In a press tool, a knife plate hangs below a ram plate on four posts. Between the two plates a carrier with a hot die slides on the same posts, pushed down by springs.

- Heights are from the knife plate's upper face. That plate has an 8 mm hole, 3 mm deep, with a 5.5 mm hole on through it.
- The ram plate is of aluminium 6061-T6, and its underside is at 48.5 mm. It has an 8 mm hole, 4 mm deep, also with 5.5 mm on through.
- The carrier is 17 mm thick. At rest its underside must be held at 25.5 mm; it then rises up to 6 mm. It runs on 8 mm bushes, whose seats are 12 mm wide at the carrier's underside.
- A corner of the die, at up to 195 °C, is 10 mm from the post's axis.
- The press pushes with 3.0 kN at most, shared by four posts. The springs hold the carrier down with 590 N in all.
- 48 a year.

One turned piece can space the plates, guide the carrier and stop it. I make it from 303 stainless, which turns well and does not rust beside a hot die.

The shaft is 7.94 mm, for 0.06 mm of play in the bushes. A 15 mm collar runs from the knife plate up to 25.5 mm, and the carrier rests on its shoulder. The collar has to be wider than the 12 mm seat of the bush to bear on the carrier itself, and at 7.5 mm radius it stays clear of the die.

Both ends are spigots that locate the plates. The upper one fills its 4 mm hole and bears on the floor. The lower one is 2.8 mm long in a 3 mm hole, so the collar's face takes the load there.

Each end is tapped M5. Inside its chamfer the upper end bears on 14 mm² of the hole's floor, and 750 N there is 53 MPa. The screw's pull comes on top of that. At the usual 5.5 N m an M5 screw pulls with about 5.5 kN, which makes 446 MPa in all, and the ram plate's aluminium yields at about 275 MPa. So tighten the upper screw to 2 N m only, with threadlocker: its 2 kN and the press's 750 N make 196 MPa. That still holds the post up against the springs, which pull on each with 148 N.

The model, in OpenSCAD:

```openscad
// Knife post. Its ends are spigots in the knife and the ram; the die carrier slides on it, and rests on its shoulder.

$fn = 96;

eps = 0.01;
lead_in = 0.5;
dial_top = 750;
press_down = 35;
die_dip = 3.5;
nose_h = 16;
hot_h = 17;
insulator_t = 6;
carrier_t = 17;
float_h = 6;
knife_t = 6;
post_d = 8;
post_collar = 15;
post_spigots = [3, 4];
tool_play = 0.06;
hold_t = 4;
die_z = dial_top - die_dip + press_down;
knife_z = dial_top + hold_t + press_down;
carrier_z = die_z + nose_h + hot_h + insulator_t;
ram_z = carrier_z + carrier_t + float_h;
post_z = knife_z + knife_t;
post_l = ram_z - post_z;

// A half section of (diameter, z) points, revolved about z.
module turned(outline) {
    rotate_extrude()
        polygon([for (p = outline) [p[0] / 2, p[1]]]);
}

d = post_d - tool_play;
c = lead_in;
shoulder = carrier_z - post_z;
low = 0.2 - post_spigots[0];
top = post_l + post_spigots[1];

difference() {
    turned([
        [0, low], [d - 2 * c, low], [d, low + c], [d, 0],
        [post_collar, 0], [post_collar, shoulder], [d, shoulder],
        [d, top - c], [d - 2 * c, top], [0, top]
    ]);
    translate([0, 0, low - eps])
        cylinder(d = 5, h = 12 + eps);
    translate([0, 0, top - 13])
        cylinder(d = 5, h = 13 + eps);
}
```
